- Holds 9 L of cell culture plus headspace for one run, then is thrown away. The user must see the culture and read its volume to 10 L.
- Datum: the bench, on the vessel's vertical axis.
- Top: a polystyrene collar is joined to it permanently and gas-tight. The collar's flat seat is 380 mm up. Its skirt reaches 28 mm down outside, 208.5 mm across at the seat and 209.1 mm at its lower edge.
- Inside: a 108 mm impeller, and tubes that reach down to 12 mm above the bench, all within 91 mm of the axis.
- Outside: a wrap-round heating blanket warms the culture to 37 °C. The cabinet is at least 165 mm from the axis.
- Load: gas at 0.2 bar if the exhaust blocks.
- Supplied sterilised by irradiation.
- 500 stations use some tens each a year: more than 10,000.

More than 10,000 a year justifies an injection mould. Medical polystyrene is clear, withstands irradiation and welds to the collar, which is the same plastic.

- **Size:** 208 mm across the rim and 380 mm high, it holds 11.6 L to the rim. Nine litres stand about 300 mm deep, and the rest is headspace.
- **Wall:** 3 mm and smooth, so the blanket lies flat. At 0.2 bar it carries only 0.02 x 104 / 3 = 0.7 MPa.
- **Floor:** flat, so the pressure bends it. Nine litres of culture add 0.003 MPa to the gas's 0.02 MPa. At 4 mm, and lifted clear of the bench, it sees 0.75 x 0.023 x 97² / 4² = 10 MPa; at 3 mm it would be 18 MPa.
- **Heel:** rounded 10 mm outside and 7 mm inside, which avoids a sharp corner at the floor's most stressed edge.
- **Draft:** 0.55 degrees inside and out, to release from the long core.
- **Scale:** a mark each half litre from 1 to 10 L, longer at full litres. The grooves are only 0.2 mm deep, so the shrinking part comes free of the mould's ridges.

CAD program (FreeCAD, mm):

```python
"""Container."""

import FreeCAD as App
import Part
from FreeCAD import Vector
from math import pi, radians, tan

VESSEL_R = 104
VESSEL_H = 380
HEEL_R = 10
SKIN = 3
SOLE = 4
DRAFT = tan(radians(0.55))


def heeled_cone(foot_r, top_r, z, heel_r):
    """A cone from height z to the rim, with its lower edge rounded."""
    cone = Part.makeCone(foot_r, top_r, VESSEL_H - z, Vector(0, 0, z))
    heel = [e for e in cone.Edges if abs(e.CenterOfMass.z - z) < 0.01]
    return cone.makeFillet(heel_r, heel)


FOOT_R = VESSEL_R - VESSEL_H * DRAFT

container = heeled_cone(FOOT_R, VESSEL_R, 0, HEEL_R)
container = container.cut(heeled_cone(FOOT_R - SKIN, VESSEL_R - SKIN, SOLE, HEEL_R - SKIN))

ticks = []
for halves in range(2, 21):  # a tick for each half litre
    depth = halves * 500e3 / (pi * (FOOT_R - SKIN) ** 2)
    z = SOLE + 1 + depth * (1 - depth * DRAFT / FOOT_R)
    r, arc = FOOT_R + z * DRAFT, 4 if halves % 2 else 8
    corners = [Vector(r - 0.2, 0, z), Vector(r + 0.2, 0, z + 1), Vector(r + 0.2, 0, z - 1)]
    tick = Part.Face(Part.makePolygon(corners + corners[:1]))
    tick.rotate(Vector(0, 0, 0), Vector(0, 0, 1), -112 - arc / 2)
    ticks.append(tick.revolve(Vector(0, 0, 0), Vector(0, 0, 1), arc))
container = container.cut(ticks)

result = container
Part.show(result)
```
